Behind the battery of a racing quadcopter, one piece must hold a satellite receiver and a video antenna. Datum: the centre between the motors at ground level; y forward, z up, in mm. It sits on two posts, 5 across, at (±10.5, -74.5), between plates whose facing sides are at z 22.5 and 44.5 and which can clamp it. The lower plate ends at y -79, the upper one at y -78.5.

The satellite receiver is 18 x 18 x 6.3, must face the sky and has a lead with a 5 x 2.8 plug running forward. The antenna has a foot 4 across and 6 long below a 3.2 stem, rises 30 above that foot, and its thin cable also comes from the front. Both must push in and come out without tools. Owners may add two thin antennas. A radio receiver lies on the lower plate between the posts, up to z 25.5. Propellers pass beyond x ±24. The craft's case allows a height of 80 and a tail to y -130. Loads are light, except in crashes. 400 a year.

Slopes, snap catches and cable ways in one piece, 400 times a year: that is a print, in PA12, which is tough and springs back.

Two sleeves go over the posts. They are 22.1 mm long, 0.1 mm more than the gap, so the plates clamp them. Three crush ribs in each bore take up the play. Between them the body starts at z 30, above the radio receiver.

The satellite receiver lies in a tray that slopes 24° aft, behind the plates and open to the sky. Nylon doesn't stretch over a rigid module, so its three lips stand on fingers 1.1 mm thick, freed by 0.9 mm slits. Their sloping undersides just touch the module's upper edges: they keep it down, but don't press on it. A slot of 6.4 x 3.6 mm passes its plug.

The antenna's foot snaps between four such fingers. It leans 34° aft from upright, so its tip stays near z 71. Two open sockets of 3.4 mm beside it wait for extra antennas. The body is 27 mm wide, and 29.4 mm over the sleeves, well inside the propellers. It ends at y -113.

The part in CadQuery (millimetres):

```python
"""Tail holder."""

import cadquery as cq

ARM_Z, ARM_T, PLATE_T, BAY = 15, 5, 2.5, 22
DECK_Z = ARM_Z + ARM_T
FLOOR_Z = DECK_Z + PLATE_T
TOP_Z = FLOOR_Z + BAY
ROOF_Z = TOP_Z + PLATE_T
TAIL_POST_X, TAIL_POST_Y = 10.5, -74.5
POST_D = 5
SLIP = 0.3
NIP, RIB_R, RIB_ANGLES = 0.1, 0.5, (90, 210, 330)  # a print is NIP longer than its posts, so the screws clamp it, and its crush ribs are NIP tight
TAIL_W, SLEEVE_D = 27, 8.4
TAIL_SIDE = [(TAIL_POST_Y, 30, 0), (TAIL_POST_Y, TOP_Z - SLIP, 0), (-79, TOP_Z - SLIP, 0), (-81.5, 50.5, 1), (-84, 50.5, 1), (-92, 41.6, 1),
             (-113.2, 32.2, 1.2), (-108.2, 21, 1.2), (-87, 30, 3)]
TAIL_BEVEL, TAIL_END, TAIL_END_R = (5.2, 7), 12.5, 3.5
TAIL_ROOM = [(TAIL_POST_Y + 1, 29, 0), (TAIL_POST_Y + 1, 42, 0), (-80.5, 42, 0), (-87.5, 36.5, 0), (-87.5, 29, 0)]  # way for the leads
TAIL_ROOM_W, GPS_WAY_X, GPS_WAY_W, GPS_WAY_H = 12, 2.6, 6.4, 3.6  # the way passes a four-pole JST-SH plug, 5 x 2.8
GPS_Y, GPS_Z, GPS_SLOPE = -101.3, 36.3, 24  # middle of the patch's face
GPS_W = 18
GPS_PATCH_T = 4
GPS_BOARD_T = 2.3
LIPS, LIP_W, LIP_T = [(0, 6), (180, 6), (270, 4)], 0.9, 0.9  # right, left and rear: angle and length
FINGER_T, FINGER_GAP = 1.1, 0.9  # nylon doesn't stretch as TPU does, so the catches stand on slit fingers
ROD_Y, ROD_Z, ROD_RISE = -88.3, 45.8, 56  # where the rod antenna leaves the holder
ROD_STEPS = [(3.2, -0.4, 4), (4.6, 4, 13), (2.9, 13, 30)]  # diameter, from, to
FERRULE_D, ROD_FOOT, ROD_BARB, COLLET_ROOT, COLLET_TOP, COAX_WAY_D = 4, -6.5, 0.35, -5.5, 1.2, 3.2
SOCKET_X, SOCKET_Y, SOCKET_Z, SOCKET_D, SOCKET_BORE, SOCKET_SLOPE = 10, -89.2, 44.7, 6, 3.4, 48  # empty sockets for two more antennas


def outline(corners):
    """A face through corners (x, y, radius)."""
    points = [c[:2] for c in corners]
    face = cq.Sketch().polygon(points + points[:1])
    for x, y, radius in corners:
        if radius:
            face = face.reset().vertices(cq.selectors.NearestToPointSelector((x, y, 0))).fillet(radius)
    return face.reset()


def bar(plane, corners, width):
    """A bar of the outline through corners, its width centred on the plane."""
    return cq.Workplane(plane).workplane(offset=-width / 2).placeSketch(outline(corners)).extrude(width)


def pair(x, y):
    return [(x, y), (-x, y)]


POSTS = pair(TAIL_POST_X, TAIL_POST_Y)


def ribbed_bore():
    """The section of a printed bore that grips a post on three crush ribs."""
    return (
        cq.Sketch()
        .circle((POST_D + SLIP) / 2)
        .parray((POST_D - NIP) / 2 + RIB_R, RIB_ANGLES[0], 360, len(RIB_ANGLES))
        .circle(RIB_R, mode="s")
        .reset()
    )


GPS_PLACE = cq.Location((0, GPS_Y, GPS_Z), (GPS_SLOPE, 0, 0))
ROD_PLACE = cq.Location((0, ROD_Y, ROD_Z), (90 - ROD_RISE, 0, 0))
GPS_DEEP = GPS_PATCH_T + GPS_BOARD_T

edge, (bevel_x, bevel_z) = TAIL_W / 2, TAIL_BEVEL
keel, wall = -GPS_DEEP - 5.3, GPS_W / 2 + SLIP
bore, barb, catch = (FERRULE_D + SLIP) / 2, FERRULE_D / 2 - ROD_BARB, ROD_STEPS[0][1] + 0.1
collet = (
    cq.Workplane("XZ")
    .polyline([(bore, COLLET_ROOT), (bore + FINGER_T, COLLET_ROOT), (bore + FINGER_T, COLLET_TOP), (bore, COLLET_TOP), (barb, catch + 0.7),
               (barb, catch + 0.4), (bore, catch)])
    .close()
    .revolve(360, (0, 0), (0, 1))
    .cut(cq.Workplane().box(2 * FERRULE_D, FINGER_GAP, -2 * COLLET_ROOT))
    .cut(cq.Workplane().box(FINGER_GAP, 2 * FERRULE_D, -2 * COLLET_ROOT))
)

holder = bar("YZ", TAIL_SIDE, TAIL_W)
for side in (-1, 1):  # the tray's lower edges are bevelled
    bevel = [(side * edge, keel + bevel_z, 0), (side * (edge - bevel_x), keel, 0), (side * (edge - bevel_x), keel - 9, 0), (side * edge, keel - 9, 0)]
    holder = holder.cut(bar("XZ", bevel, 2 * (GPS_W - 3)).val().moved(GPS_PLACE))
# and its rear corners round
end = (
    cq.Workplane(origin=(0, -TAIL_END, 0))
    .box(TAIL_W, 2 * TAIL_W, 2 * TAIL_W, centered=(True, False, True))
    .edges("|Z")
    .fillet(TAIL_END_R)
)
holder = holder.intersect(cq.Workplane(obj=end.val().moved(GPS_PLACE)))

# sleeves that the plates clamp
sleeves = cq.Workplane(origin=(0, 0, FLOOR_Z - NIP / 2)).pushPoints(POSTS).circle(SLEEVE_D / 2).extrude(BAY + NIP)
bores = cq.Workplane(origin=(0, 0, DECK_Z)).pushPoints(POSTS).placeSketch(ribbed_bore()).extrude(ROOF_Z - DECK_Z)
holder = holder.union(sleeves).cut(bores)

socket = cq.Workplane(origin=(0, 2.2, -1)).slot2D(4.4 + SOCKET_D, SOCKET_D, 90).extrude(2)
socket_way = (
    cq.Workplane(origin=(0, 0, 1 - 3.5))
    .circle(SOCKET_BORE / 2)
    .extrude(3.5)
    .union(cq.Workplane(origin=(0, 5, 1 - 3.5)).rect(SOCKET_BORE - 1.2, 10).extrude(3.5))
)
for x in (-SOCKET_X, SOCKET_X):
    place = cq.Location((x, SOCKET_Y, SOCKET_Z), (SOCKET_SLOPE, 0, 0))
    holder = holder.union(socket.val().moved(place)).cut(socket_way.val().moved(place))

# four fingers close over the antenna's ferrule
rod_way = (
    cq.Workplane()
    .cylinder(-2 * COLLET_ROOT, bore + FINGER_T + FINGER_GAP)
    .union(cq.Workplane().cylinder(-2 * ROD_FOOT, bore))
    .union(cq.Workplane(origin=(0, 0, 2 * ROD_FOOT)).circle(COAX_WAY_D / 2).extrude(-2 * ROD_FOOT))
)
holder = holder.cut(rod_way.val().moved(ROD_PLACE)).union(collet.val().moved(ROD_PLACE))
holder = holder.cut(bar("YZ", TAIL_ROOM, TAIL_ROOM_W))

pocket = cq.Workplane(origin=(0, 0, -GPS_DEEP)).rect(2 * wall, 2 * wall).extrude(GPS_DEEP + 2).edges("|Z").fillet(1)
for angle, length in LIPS:
    pocket = pocket.union(
        cq.Workplane(origin=(0, 0, -GPS_DEEP))
        .box(wall + FINGER_T + FINGER_GAP, length + 2 * FINGER_GAP, GPS_DEEP + 2, centered=(False, True, False))
        .rotate((0, 0, 0), (0, 0, 1), angle)
    )
holder = holder.cut(pocket.val().moved(GPS_PLACE))
lip = [(0, -GPS_DEEP), (0, -SLIP / 2), (-LIP_W, (LIP_W - SLIP) / 2), (-LIP_W, 2 * SLIP), (0, 2 * SLIP + LIP_T), (FINGER_T, 2 * SLIP + LIP_T), (FINGER_T, -GPS_DEEP)]
for angle, length in LIPS:  # lips with a lead-in hold the GPS; their sloping undersides take up the play
    finger = bar("XZ", [(wall + x, z, 0) for x, z in lip], length).rotate((0, 0, 0), (0, 0, 1), angle)
    holder = holder.union(finger.val().moved(GPS_PLACE))

# the GPS lead's way runs level from the pocket's floor, under the roots of the antenna's fingers
gps_way = (
    cq.Workplane()
    .box(GPS_WAY_W, 2 * GPS_W / 3, GPS_WAY_H, centered=(True, True, False))
    .edges("|Y")
    .fillet(0.5)
    .translate((GPS_PLACE * cq.Location((GPS_WAY_X, wall, -GPS_DEEP))).toTuple()[0])
)
holder = holder.cut(gps_way)

result = holder
```
